A short cross shaft in a robot's wrist runs in two ball bearings in one bore. This part keeps them from leaving it. The datum is the floor of the recess round the bore's mouth.

- Bore Ø42; the outer bearing's face lies 7 mm below the datum.
- Recess Ø70, 8 mm deep, with three M4 threads on Ø60.
- A bevel gear's hub, Ø34, turns through the middle. The gear's head begins 4.5 mm above the datum at about Ø43 and widens outward to Ø54 at 12 mm. The gear is already on the shaft when the retainer is screwed down.
- Axial force up to 0.42 kN from the gear teeth, at up to 1,714 rpm.
- The bearings must not be squeezed.
- Greased, enclosed space.
- Quantity: 400 a year.

There are 4.5 mm between the recess floor and the turning gear, so the flange is 3 mm thick and leaves 1.5 mm of air. Its Ø69 rim drops into the recess. The heads of three M4 screws stay below the recess's mouth and 3 mm clear of the gear. Higher up, the gear's Ø54 rim overhangs them by 0.5 mm, so the shaft is turned to bring a tooth gap over each screw as it goes in.

A Ø41.8 nose reaches 6.9 mm down the bore and stops 0.1 mm short of the bearing. The flange therefore seats on the housing first, but only if the nose is not made too long: a general tolerance of ±0.2 mm could close the gap and squeeze the bearings. The drawing must hold the nose to 6.9 +0/−0.05 mm, which leaves the whole 0.1 mm for errors in the bearing's depth. The housing's drawing must keep the bearing's face at least 6.9 mm deep, since a general tolerance on the bore's depth could close the gap too. The bearings are then not clamped. They can move by 0.1 mm at nominal sizes, and by 0.34 mm if each is 0.12 mm narrow, as its standard tolerance allows; the shortest nose adds 0.05 mm.

The Ø36 bore clears the gear's hub by 1 mm all round and still covers the bearing's outer ring. At 0.42 kN each screw carries 140 N, so plain C45 is ample. The part is round throughout: it is turned from hollow bar and then drilled.

The model, in FreeCAD:

```python
"""Bearing retainer. z points out of the bore; the datum, the recess's floor, is at z = 84."""

import math
import FreeCAD as App
import Part
from FreeCAD import Vector

LEAD = 0.8  # lead-in chamfer of seats and shaft ends
RETAINER_Y = 84

BOTTOM = 77.1
TOP = RETAINER_Y + 3
SPIGOT_R = 41.8 / 2
FLANGE_R = 69 / 2
BORE_R = 36 / 2
FLANGE_LEAD = (TOP - RETAINER_Y) / 4

SCREW_D = 4.5
SCREW_DEPTH = 4


def polar(radius, angle):
    return radius * math.cos(math.radians(angle)), radius * math.sin(math.radians(angle))


def ring(circle, count, first=0):
    """Spots on a bolt circle."""
    return [polar(circle / 2, first + 360 * k / count) for k in range(count)]


# the corners (radius, z) of the turned section: the outside upwards, then the bore downwards
profile = [
    (SPIGOT_R - LEAD, BOTTOM),
    (SPIGOT_R, BOTTOM + LEAD),
    (SPIGOT_R, RETAINER_Y),
    (FLANGE_R - FLANGE_LEAD, RETAINER_Y),
    (FLANGE_R, RETAINER_Y + FLANGE_LEAD),
    (FLANGE_R, TOP - FLANGE_LEAD),
    (FLANGE_R - FLANGE_LEAD, TOP),
    (BORE_R + LEAD, TOP),
    (BORE_R, TOP - LEAD),
    (BORE_R, BOTTOM + LEAD),
    (BORE_R + LEAD, BOTTOM),
]
points = [Vector(r, 0, z) for r, z in profile]
section = Part.Face(Part.makePolygon(points + points[:1]))
blank = section.revolve(Vector(0, 0, 0), Vector(0, 0, 1), 360)

# clearance holes for the M4 retainer screws, through the flange
screws = [
    Part.makeCylinder(SCREW_D / 2, SCREW_DEPTH + 1, Vector(x, y, TOP - SCREW_DEPTH))
    for x, y in ring(60, 3, 60)
]

result = blank.cut(screws)
Part.show(result)
```
